Where a robot's screen column meets the deck, a gap between column and load tray would collect dirt, and this part covers it. The column is 120 mm wide and 56 deep, with its front corners cut 12 back and 16 in. Measured forward from the column's rear face, the deck ends at 60.5 mm. The tray's cut-out stands 4 mm off the column at the rear and sides. Its rim is 17 mm high, falls away from about 10 mm, and from 16 mm on is only a 2.8 mm flange. The part is glued to the deck before the column is lowered through it. Cartons and cleaning cloths rub on it; 300 a year.

A closed rubber collar suits a part that gets rubbed and has to take up small errors between column and tray. I mould it in EPDM, which stands up to water and cleaners. At this size the two-part mould is small.

The wall is 2.3 mm, and 1.9 at the rear corners. In front only 4.5 mm of deck is left before the edge, and the collar leaves 1.2 of that; toward the tray's cut-out it leaves 0.7. Inside it has 1 mm of play all round. With 0.1 mm it would look sealed by itself, but moulded rubber varies by half a millimetre or more over 120 mm, and the bent and painted column by a few tenths, against 0.2 mm of play in all. The column would then scrape a tight collar or tear it off its glue. The 2 mm in all that it has now take up a millimetre of rubber and 0.3 of column, and leave 0.7 for placing the collar on the deck. That is 0.35 each way, so it is glued down in a template pinned in the column's screw holes. Once the column is screwed down, a bead of elastic sealant that holds on EPDM and paint must close the gap.

At the rear the collar is 18 mm high, 1 mm above the tray's rim. From 10 to 20 mm forward it ramps down to 4 mm, just above the flange, so it follows the tray's profile. Its walls are straight and the ramp faces upward, so the mould opens in one direction with no slides.

The part in CadQuery (millimetres):

```python
"""Mast boot: the collar round the robot's screen column, here called the mast.

x points forward, with the column's rear face at x = 297; z = 0 is the top of the deck.
"""

import math
import cadquery as cq

LENGTH = 730
WIDTH = 460
BUMPER_OUT = 15  # the robot's bumper stands so far beyond the deck's edge
END, SIDE = (LENGTH - BUMPER_OUT) / 2, WIDTH / 2
TRAY_X1 = 325
TRAY_FLANGE = 12
TRAY_H = 17
MAST_X0, MAST_X1, MAST_Y, MAST_BEVEL = 297, 353, 60, (12, 16)
BOOT_T, BOOT_H, BOOT_PLAY = 3.3, 4, 1  # the boot's outside and its play are measured from the mast; sealant fills the play


def both_sides(points):
    """An outline from one half, mirrored across y = 0."""
    return [*points, *((x, -y) for x, y in reversed(points))]


SHOULDER_X = MAST_X1 - MAST_BEVEL[0]  # where the mast's sides turn into its bevels


def mast_section(x0, out=0.0):
    """Corners of the mast from its right rear edge round the front, grown by out."""
    turn = math.atan2(MAST_BEVEL[0], MAST_BEVEL[1])
    return both_sides([
        (x0 - out, -MAST_Y - out),
        (SHOULDER_X + out * math.tan((math.pi / 2 - turn) / 2), -MAST_Y - out),
        (MAST_X1 + out, MAST_BEVEL[1] - MAST_Y - out * math.tan(turn / 2)),
    ])


def boot_step():
    """The room over the boot's low front, where it steps down from the tray's rim."""
    step = TRAY_X1 - TRAY_FLANGE
    return (
        cq.Workplane("XZ")
        .polyline([(step - 6, TRAY_H + 1), (step + 4, BOOT_H), (END + 5, BOOT_H), (END + 5, TRAY_H + 1)])
        .close()
        .extrude(SIDE, both=True)
    )


boot = (
    cq.Workplane("XY")
    .polyline(mast_section(MAST_X0, BOOT_T))
    .close()
    .extrude(TRAY_H + 1)
    .edges("|Z")
    .fillet(BOOT_T)
)
opening = cq.Workplane("XY").polyline(mast_section(MAST_X0, BOOT_PLAY)).close().extrude(TRAY_H + 1)

result = boot.cut(opening).cut(boot_step())
```
